This part closes the top of a welded steel cabinet, 600 × 880 mm in plan with bevelled corners, and supports an 8 mm aluminium deck that bears 2900 N (296 kg) spread out; 200 a year. Measured from the cabinet's middle, it rests on two 40 mm square tubes running lengthwise at ±125 mm, and 1.5 mm side skins are welded round its edge. A robot arm stands on the deck, held by four M8 bolts at ±85 mm, 205 and 395 mm back, that pass down into threaded bars between the tubes. The deck is screwed down from above, where no nut can be reached. Before that, a controller of 160 × 390 mm in plan is lowered in, centred 180 mm ahead of the middle. The arm's 10 mm cable comes through a gland, 20 mm across, at 230 mm left and 365 mm back. Keep it light.

A single laser-cut plate can be weld edge, deck seat and stiffener at once, so this is 4 mm S235 in the cabinet's outline, 1.5 mm inside it so that the skins fit round it.

Nine M4 threads round the edge take the deck's screws. They set the thickness: 4 mm gives more than five turns without nuts. They are tapped after welding, which would distort them, and coating comes last.

The central window is 206 × 560 mm, which passes the controller with 23 mm to spare on each side. Two side windows of 100 × 640 mm save 4 kg and leave strips over both tubes, where the deck's load goes down. Round the arm's bolts the plate stays whole, with four 9 mm holes, so the bolts clamp deck, plate and bars in one solid stack. A 30 mm hole clears the gland.

The part in CadQuery (millimetres):

```python
"""Roof frame. The origin lies on the floor under the cabinet's middle; the front is toward -y."""

import cadquery as cq

CLEAR = {3: 3.4, 4: 4.5, 5: 5.5, 6: 6.6, 8: 9}
PLAN = [(140, 440), (207, 421), (280, 352), (300, 322)]  # one corner of the cabinet's plan
PLAN_R = 25
DECK_Z = 740
SKIN_T = 1.5
DECK_T = 8
SHELF_T = 4
TUBE = (40, 2)
RAIL_X = 125
ROOF_Z = DECK_Z - DECK_T - SHELF_T
DECK_SCREWS = [(x, y) for x in (-275, 275) for y in (-280, 0, 150)] + [(0, -420), (-170, 405), (170, 405)]
ARM_Y = 300
ARM_BOLTS = (170, 190)
DECK_GLAND = (-230, 365)
GLAND = (16, 20, 22)


def corners(w, h):
    return [(x * w / 2, y * h / 2) for x, y in ((1, 1), (-1, 1), (-1, -1), (1, -1))]


def whole(quarter):
    """A plan from one of its corners, anticlockwise from the front right."""
    right = [(x, -y) for x, y in quarter] + quarter[::-1]
    return right + [(-x, -y) for x, y in right]


ARM_BOLT_AT = [(x, ARM_Y + y) for x, y in corners(*ARM_BOLTS)]
BAR_LENGTH = 2 * RAIL_X - TUBE[0]

windows = (
    cq.Sketch()
    .push([(0, -108)])
    .rect(BAR_LENGTH - 4, 560)
    .reset()
    .push([(-203, 5), (203, 5)])
    .rect(100, 640)
    .reset()
    .vertices()
    .fillet(15)
    .reset()
)

roof = (
    cq.Workplane("XY", origin=(0, 0, ROOF_Z))
    .polyline(whole(PLAN))
    .close()
    .offset2D(-SKIN_T)
    .extrude(SHELF_T)
    .edges("|Z")
    .fillet(PLAN_R - SKIN_T)
)
roof = roof.cut(cq.Workplane("XY", origin=(0, 0, ROOF_Z)).placeSketch(windows).extrude(SHELF_T))
roof = (
    roof.pushPoints([DECK_GLAND])
    .circle((GLAND[1] + 10) / 2)
    .cutBlind(SHELF_T)
    .pushPoints(ARM_BOLT_AT)
    .circle(CLEAR[8] / 2)
    .cutBlind(SHELF_T)
    .pushPoints(DECK_SCREWS)
    .circle(4 / 2)
    .cutBlind(SHELF_T)
)

result = roof
```
